Two of these join the side frames of a small crawler and carry the machine built on it, 1,000 kg in all; 240 are used a year. The frames' flat walls face each other 350 mm apart, and the member's axis runs square between them, 196 mm above the ground. The machine's frame is welded down on its upper side and needs a level seat 250 mm long and 35 mm wide, a flat corner plate stiffens each end, 70 mm along the wall and 76 mm along the member, and a 6.35 mm hose plate is welded to one side. When the crawler hangs on one track, a single member may have to take 2.4 kN m at its end.

Bending in any direction, some twist, and flat faces to weld to above and at the side: a square tube gives all three, and needs only two saw cuts.

The 2.4 kN m sets its size. A tube of 57.15 mm with a 4.76 mm wall has a section modulus of about 15,100 mm³, so it sees 160 MPa, below the 235 MPa yield of S235. A 50 × 4 mm tube, at about 10,000 mm³, would reach 240 MPa, past the yield.

With corners of 7 mm radius, 43 mm of the top remains flat, enough for the 35 mm seat. The ends are cut square at 350 mm and welded to the walls. There are no holes: the seat is welded, and a closed tube keeps mud out.

The part in build123d (millimetres):

```python
"""Cross member."""

from build123d import *

GAUGE = 490
FRAME_HALF = 70
CROSS_SIDE = 57.15
CROSS_WALL = 4.76
CROSS_R = 7
CROSS_HALF = GAUGE / 2 - FRAME_HALF

with BuildPart() as tube:
    with BuildSketch(Plane.XZ):
        RectangleRounded(CROSS_SIDE, CROSS_SIDE, CROSS_R)
        RectangleRounded(CROSS_SIDE - 2 * CROSS_WALL, CROSS_SIDE - 2 * CROSS_WALL, CROSS_R - CROSS_WALL, mode=Mode.SUBTRACT)
    extrude(amount=CROSS_HALF, both=True)

result = tube.part
```
